Air at up to 10.3 bar, from either side, must drive a 12.68 mm shaft through this part with 328 N. It runs in a 23.81 mm anodised bore. Two spiral rings, 0.9 mm thick and 14.2 mm outside, sit on the shaft and bear on groove walls 14.05 mm apart; end play between them must stay within 0.01 to 0.05 mm. A 20 mm rubber pad lies flat against each end. It carries two U-cups (3/4 x 15/16 x 3/32 in), a 12.42 x 1.78 mm O-ring on the shaft, a 3.1 x 0.8 mm guide strip and, in half of the pieces, half-ring magnets of 21.9 x 17.5 x 2 mm for the switches. The shaft may bend slightly, but metal must not touch the bore. Yearly need: 1,000.

Everything here depends on concentric grooves, so bore and grooves are turned in one chucking from 6061-T6 bar. Aluminium keeps the moving mass down and does not disturb the magnets' field. The second end is cut to suit the measured shaft and rings, since ordinary tolerances would not hold 0.01 to 0.05 mm of end play.

The body is 14 mm long. A pocket 15.5 mm across and 0.9 mm deep in each end sinks the ring, so the pad lies flat on the face around it.

The two U-cups sit back to back near the ends, one for each air direction. Between them runs the guide strip, with the magnet groove beneath it to save length. The piston is 23.41 mm across, 0.2 mm clear of the bore all round; the strip stands 0.1 mm proud and touches first. The O-ring groove in the bore leaves 0.95 mm of metal under the magnets, where 328 N gives about 7 MPa.

The model, in CadQuery:

```python
"""Piston."""

import cadquery as cq

IN = 25.4
SHAFT_SIZE = 1 / 2 * IN  # the piston's hole for the shaft
BORE = 15 / 16 * IN
PISTON_D, PISTON_L, PISTON_EDGE = BORE - 0.4, 14.0, 0.3
PISTON_LAND = 1.6
CUP_H = 3 / 32 * IN
CUP_GROOVE_W = 2.8
PISTON_CUP_ROOT = BORE - 2 * CUP_H
BAND_W = 3.2
BAND_ROOT = BORE - 1.8
MAGNET_ROOT = 17.4
MAGNET_W = 2.1
CORD_GROOVE_W = 2.4
PISTON_ORING_GROOVE = 15.5
POCKET_D, POCKET_DEPTH = 15.5, 0.9  # takes the piston's retaining ring


def band(inner, outer, start, width):
    """A plain ring or a groove."""
    return cq.Workplane("XY", origin=(0, 0, start)).circle(outer / 2).circle(inner / 2).extrude(width)


piston = (
    cq.Workplane("XY")
    .circle(PISTON_D / 2)
    .extrude(PISTON_L / 2, both=True)
    .edges("%CIRCLE")
    .chamfer(PISTON_EDGE)
    .faces(">Z")
    .workplane()
    .cboreHole(SHAFT_SIZE, POCKET_D, POCKET_DEPTH)
    .faces("<Z")
    .workplane()
    .cboreHole(SHAFT_SIZE, POCKET_D, POCKET_DEPTH)
    .edges(cq.selectors.RadiusNthSelector(0))
    .chamfer(PISTON_EDGE)
)

# Grooves for two U-cups, the wear band, the magnets under it, and the O-ring on the shaft
for start in (-PISTON_L / 2 + PISTON_LAND, PISTON_L / 2 - PISTON_LAND - CUP_GROOVE_W):
    piston = piston.cut(band(PISTON_CUP_ROOT, BORE, start, CUP_GROOVE_W))
piston = piston.cut(band(BAND_ROOT, BORE, -BAND_W / 2, BAND_W))
piston = piston.cut(band(MAGNET_ROOT, BORE, -MAGNET_W / 2, MAGNET_W))
piston = piston.cut(
    cq.Workplane("XY").circle(PISTON_ORING_GROOVE / 2).extrude(CORD_GROOVE_W / 2, both=True)
)

result = piston
```
